A spraying drone needs a lift-out tank for 30 litres of crop chemicals, carried by hand when full and loaded to 2 g in flight; 1,000 a year. From the frame's centre, with x forward and heights from the tops of the rails it rests on: the rails' inner faces are at y = ±170 mm, each with two 26 mm wide guides, 14.5 mm proud, at x = 5 and 115 mm; the front beam is at x = 240 mm; a gusset plate, level with the rails' tops, fills each front corner behind a slanted edge from x = 240, y = ±99 mm to x = 156, y = ±170 mm; the battery fills x = -237 to -91 mm up to -2 mm, rising higher behind x = -191 mm; and two pumps on a shelf reaching x = -9 and y = ±74 mm plug in from below at x = -33, y = ±35.5 mm, with mouths at -147 mm. It takes a filler neck with a 104 mm spigot, a vent and two bottom outlets with 50 mm spigots, and a level switch in a 14 mm hole. A dry-break valve for each pump hangs from two rivet nuts in 6 mm holes, at x = -16 mm and 17 mm to either side of the pump's middle. A hook on each rail holds the tank down by a stud, whose 30 mm flange is welded to the tank's flank at x = 70 mm and a height of -22 mm.

A large closed body with recesses, at 1,000 a year, suits rotational moulding in HDPE. The polymer resists the chemicals, and necks can be welded to it. The wall is 3.5 mm, and edges are rounded so that powder fills them.

The belly drops between the rails and tapers 1.2° downward, which helps both the mould and the user lowering it. Above the rails it widens into a shoulder, 409 x 392 mm, that carries the weight. The shoulder reaches back over the battery, 2 mm clear, and so keeps it down while the hooks hold the tank. A shallow recess in each flank takes both guides, and its ends bear on their outer edges, which fixes the tank fore and aft.

A recess under the rear makes room for the pumps, with four holes in its roof for the valves' nuts. Hollows under the shoulder's sides, 138 mm long, serve as hand grips. The filler stands on a boss at the left, tilted 19° outward toward the person pouring. All openings are milled or drilled after moulding.

The model, in CadQuery:

```python
"""Tank. z = 0 is the ground under the drone; the rails' tops, from which the brief gives heights, lie at FRAME_TOP, z = 482."""

import math
import cadquery as cq

FRAME_Z = 452  # middle of the frame's tubes
BOX_H = 60
FRAME_TOP = FRAME_Z + BOX_H / 2
NUT_HOLE = 6
TANK_WALL, TANK_R, TANK_RIDGE, TANK_VALLEY, TANK_DRAFT = 3.5, 9, 6, 2.5, 1.2
SHOULDER_PLAN = [(222, 0), (222, 116), (127, 196), (-120, 196), (-187, 125), (-187, 0)]
SHOULDER_EDGE, SHOULDER_SLOPE, CROWN_Z, CROWN_R = 566, 38, 611, 1500
BELLY_PLAN = [(236, 0), (236, 97), (154, 166), (-35, 166), (-75, 118), (-75, 0)]
TANK_BOTTOM, BELLY_EDGE = 165, (228, 205, 192, 192, 186)  # where each side turns in
GRIP_X, GRIP_Y, GRIP_Z = (-56, 82), 177, 520
PANEL_X, PANEL_Y, PANEL_Z = (-8, 128), 155, 476  # shallow recess in each side of the belly, whose ends bear on two guides
PUMP_ROOM = (12, 78, 352)  # recess under the tank: front, half width, roof
FILLER_AT, FILLER_TILT, FILLER_BOSS, FILLER_THREAD = (50, 129, 634), 19, 125, 110
VENT_AT = (-8, -39, 611)
OUTLETS = [(58, 96), (58, -96)]
NECK_THREAD = 60
OPENING = {NECK_THREAD: 50, FILLER_THREAD: 104}  # under each neck
LEVEL_AT = (30, 322)
LEVEL_HOLE = 14
PUMP_AT = (-33, 35.5)
DOCK_TAIL = 34
DOCK_SCREW_Y = 17


def sin(degrees):
    return math.sin(math.radians(degrees))


def cos(degrees):
    return math.cos(math.radians(degrees))


def tan(degrees):
    return math.tan(math.radians(degrees))


def facets(plan, z, lean):
    """Planes through the sides of a half outline and of its mirror image, at a height; they lean in by an angle going up."""
    planes = []
    for k, (a, b) in enumerate(zip(plan, plan[1:])):
        height, angle = (v[k] if isinstance(v, tuple) else v for v in (z, lean))
        out = cq.Vector(b[1] - a[1], a[0] - b[0], 0).normalized()
        for side in (1, -1) if abs(out.y) > 1e-6 else (1,):
            normal = (out.x * cos(angle), side * out.y * cos(angle), sin(angle))
            planes.append(cq.Plane(origin=(a[0], side * a[1], height), normal=normal))
    return planes


def level(z, way=1):
    return [cq.Plane(origin=(0, 0, z), normal=(0, 0, way))]


def beyond(plane, offset):
    """A block that fills the space in front of a plane."""
    return cq.Workplane(plane).workplane(offset=offset).rect(4000, 4000).extrude(4000)


def hewn(planes, radius, inset=0, crown=None):
    """The solid inside these planes (and under a crown), its edges rounded; inset moves its whole skin inward."""
    body = cq.Workplane("XY", origin=(0, 0, FRAME_Z)).box(2 * FRAME_Z, 2 * FRAME_Z, 2 * FRAME_Z)
    for plane in planes:
        body = body.cut(beyond(plane, -radius))
    if crown:
        body = body.intersect(cq.Workplane("YZ", origin=(0, 0, crown[0] - crown[1])).sphere(crown[1] - radius))
    shells = body.solids().val().shell([], radius - inset).Shells()
    skin = max(shells, key=lambda shell: shell.Area())
    return cq.Workplane(obj=cq.Solid.makeSolid(skin))


FILLER = cq.Plane(origin=FILLER_AT, xDir=(1, 0, 0), normal=(0, sin(FILLER_TILT), cos(FILLER_TILT)))
DOCK_SCREWS = [(PUMP_AT[0] + DOCK_TAIL / 2, way * PUMP_AT[1] + y) for way in (1, -1) for y in (DOCK_SCREW_Y, -DOCK_SCREW_Y)]
LEVEL_Y = -PANEL_Y + (PANEL_Z - LEVEL_AT[1]) * tan(TANK_DRAFT)


def recess(x, y, top, inset, radius=6):
    """A hollow in the tank, open below, between these limits."""
    sides = [
        cq.Plane(origin=(x[0], 0, top), normal=(-1, 0, tan(2))),
        cq.Plane(origin=(x[1], 0, top), normal=(1, 0, tan(2))),
        cq.Plane(origin=(0, y[0], top), normal=(0, -1, tan(TANK_DRAFT))),
        cq.Plane(origin=(0, y[1], top), normal=(0, 1, tan(TANK_DRAFT))),
    ]
    return hewn(sides + level(top), radius, -inset)


def grip_room(way, inset=0):
    return recess(GRIP_X, sorted((way * GRIP_Y, way * 300)), GRIP_Z, inset, 10)


def creases(body, valleys):
    """The solid's sharp ridges, or its sharp valleys."""
    solid = body.solids().val()
    edges = []
    for edge in solid.Edges():
        middle = edge.positionAt(0.5)
        faces = edge.ancestors(solid, "Face").Faces()
        a, b = faces[0].normalAt(middle), faces[-1].normalAt(middle)
        # a small step across the edge ends in the material at a valley, in the air at a ridge
        if a.getAngle(b) > math.radians(20) and solid.isInside(middle + (a - b) * 0.1) == valleys:
            edges.append(edge)
    return edges


def tank_body(inset=0):
    """The tank's outside, or with its wall as the inset, its inside."""
    shoulder = facets(SHOULDER_PLAN, SHOULDER_EDGE, (TANK_DRAFT, *[-TANK_DRAFT] * 4)) + facets(SHOULDER_PLAN, SHOULDER_EDGE, SHOULDER_SLOPE) + level(FRAME_TOP, -1)
    belly = facets(BELLY_PLAN, FRAME_TOP, -TANK_DRAFT) + facets(BELLY_PLAN, tuple(z + 6 for z in BELLY_EDGE), -42) + level(TANK_BOTTOM, -1)
    body = hewn(shoulder, TANK_R, inset, (CROWN_Z, CROWN_R))
    for way in (1, -1):
        body = body.cut(grip_room(way, inset))
    body = body.union(hewn(belly + facets(SHOULDER_PLAN[:2], FRAME_TOP + 12, 50) + level(GRIP_Z), TANK_R + 3, inset))
    for way in (1, -1):
        body = body.cut(recess(PANEL_X, sorted((way * PANEL_Y, way * 300)), PANEL_Z, inset, 3))
    body = body.cut(recess((-200, PUMP_ROOM[0]), (-PUMP_ROOM[1], PUMP_ROOM[1]), PUMP_ROOM[2], inset))
    filler_boss = (
        cq.Workplane("XY", origin=(*FILLER_AT[:2], SHOULDER_EDGE - 10))
        .circle(FILLER_BOSS / 2 - inset)
        .extrude(110)
        .cut(beyond(FILLER, -inset))
    )
    vent_boss = (
        cq.Workplane("XZ", origin=(*VENT_AT[:2], VENT_AT[2] - inset))
        .polyline([(0, -6), (NECK_THREAD, -6), (NECK_THREAD / 2 + 4, 0), (0, 0)])
        .close()
        .revolve(360, (0, 0, 0), (0, 1, 0))
    )
    body = body.union(filler_boss).union(vent_boss)
    body = body.newObject(creases(body, False)).fillet(TANK_RIDGE - inset).clean()
    body = body.newObject(creases(body, True)).fillet(TANK_VALLEY + inset).clean()
    return body


filler_hole = cq.Workplane(FILLER).circle(OPENING[FILLER_THREAD] / 2).extrude(-TANK_WALL - 1)
vent_hole = cq.Workplane("XY", origin=VENT_AT).circle(OPENING[NECK_THREAD] / 2).extrude(-TANK_WALL - 2)
outlet_holes = (
    cq.Workplane("XY", origin=(0, 0, TANK_BOTTOM))
    .pushPoints(OUTLETS)
    .circle(OPENING[NECK_THREAD] / 2)
    .extrude(TANK_WALL + 2)
)
dock_holes = (
    cq.Workplane("XY", origin=(0, 0, PUMP_ROOM[2]))
    .pushPoints(DOCK_SCREWS)
    .circle(NUT_HOLE / 2)
    .extrude(TANK_WALL + 1)
)
level_hole = (
    cq.Workplane("XZ", origin=(LEVEL_AT[0], LEVEL_Y - 1, LEVEL_AT[1]))
    .circle(LEVEL_HOLE / 2)
    .extrude(-TANK_WALL - 3)
)

tank = (
    tank_body()
    .cut(tank_body(TANK_WALL))
    .cut(filler_hole)
    .cut(vent_hole)
    .cut(outlet_holes)
    .cut(dock_holes)
    .cut(level_hole)
)

result = tank
```
